This is one of the two legs of a travelling portal, 2.5 m apart, that carry a shooting head over a test table. Heights are from the leg's foot. It stands on a 12 mm plate with four clearance holes for M8 in a 30 mm square, screwed from below, and gussets brace it in front and behind. A beam 60 mm deep rests on its top at 1,385 mm. A tie beam 80 mm high crosses its rear face, centred at 310 mm. An end plate is screwed to its outer face with M6, 20 and 55 mm below the top, 15 mm each side of the middle. Corner brackets on its inner face hold both beams, with M6 at 25 mm below the top and at 290 and 330 mm.

With the head at this end it carries about 600 N, and each shot kicks upwards with 670 N for 7 ms, 172 mm in front of the leg's middle. Someone may push the head along the table with 100 N at beam height. Twenty a year; the fitter must be able to shift the tie beam when aligning.

Neighbours on several sides and a tie beam that must shift call for slots on every face, so this is 60 x 60 mm slot profile in 6063, sawn to 1,385 mm and anodised. A square tube would need drilled and tapped walls at each joint and could not be adjusted.

The profile's slots are 15 mm each side of the middle, where the end plate's screws come. Its four cores are 30 mm apart and 6.8 mm wide, the tapping size for M8. The foot end is tapped 22 mm deep in all four; that is the only machining. The top end stays plain, as its joints use the slots.

The push governs. Counting only core bosses and outer skins, I is about 250,000 mm⁴, so 100 N at the top bends it by 100 x 1,385³ / (3 x 69,000 x 250,000) = 5 mm at most, at 17 MPa. The shot's kick bends it nearly as much, as it acts in front of the leg: 670 x 172 = 115,000 N mm, or 14 MPa if it lasted. Both at once make about 30 MPa, far below the 170 MPa at which 6063-T6 yields.

The model, in CadQuery:

```python
"""Left upright."""

import math
import cadquery as cq

PLATE = 12

# A slot 8 profile of cells 30 wide
CELL, TALL_CELL, CORE, WEB, CORNER = 30, 40, 6.8, 2.2, 2
SLOT_HALF = [(4.1, 0), (4.1, 2.2), (8.25, 2.2), (8.25, 5.2), (4.45, 9)]
SLOT_DEPTH = SLOT_HALF[-1][1]
P3040_H = TALL_CELL
P6060_W = 2 * CELL
P6080_H, P60120_H = 2 * TALL_CELL, 3 * TALL_CELL
CASTER_H = 90
POST = 260
LOWER_Z = CASTER_H + P6080_H / 2
UPPER_Z = LOWER_Z + P6080_H + POST
FRAME_TOP = UPPER_Z + P6080_H / 2
JOIST_TOP = FRAME_TOP + P3040_H

Y_GUIDE_HEIGHT = 33  # linear guide EGH25CA, 25 mm profile rail
GUIDE_TOP = JOIST_TOP + P6080_H
FOOT_Z = GUIDE_TOP + Y_GUIDE_HEIGHT
BEAM_Z = 2120
BEAM_LOW = BEAM_Z - P60120_H / 2
UPRIGHT = BEAM_LOW - FOOT_Z - PLATE

CORE_THREAD = 22
THREAD = 8


def mirrored(side):
    return side + [(-x, y) for x, y in reversed(side)]


def hollow_outline():
    """The central cavity, one web away from the slots and clear of the cores."""
    reach = SLOT_HALF[3][0] + WEB
    side = CELL / 2 - reach
    shoulder = CELL - (sum(SLOT_HALF[3]) + WEB * math.sqrt(2) - reach)
    half = [
        (side, CELL - WEB),
        (side, shoulder),
        (SLOT_DEPTH, shoulder - (SLOT_DEPTH - side)),
    ]
    quarter = half + [(SLOT_DEPTH, SLOT_DEPTH)] + [(y, x) for x, y in reversed(half)]
    points = []
    for _ in range(4):
        points += quarter
        quarter = [(y, -x) for x, y in quarter]
    return points


# bar
result = (
    cq.Workplane("XY")
    .rect(P6060_W, P6060_W)
    .extrude(UPRIGHT)
    .edges("|Z")
    .fillet(CORNER)
)

# slots, two on each side
slots = (
    cq.Workplane("XY", origin=(0, -P6060_W / 2, 0))
    .polyline([(x - CELL / 2, y) for x, y in mirrored(SLOT_HALF)])
    .close()
    .polyline([(x + CELL / 2, y) for x, y in mirrored(SLOT_HALF)])
    .close()
    .extrude(UPRIGHT)
)
for angle in (0, 90, 180, 270):
    result = result.cut(slots.rotate((0, 0, 0), (0, 0, 1), angle))

# hollow
result = result.cut(
    cq.Workplane("XY").polyline(hollow_outline()).close().extrude(UPRIGHT)
)

# cores, threaded at the foot
result = result.cut(
    cq.Workplane("XY").rarray(CELL, CELL, 2, 2).circle(CORE / 2).extrude(UPRIGHT)
)
result = result.cut(
    cq.Workplane("XY").rarray(CELL, CELL, 2, 2).circle(THREAD / 2).extrude(CORE_THREAD)
)
```
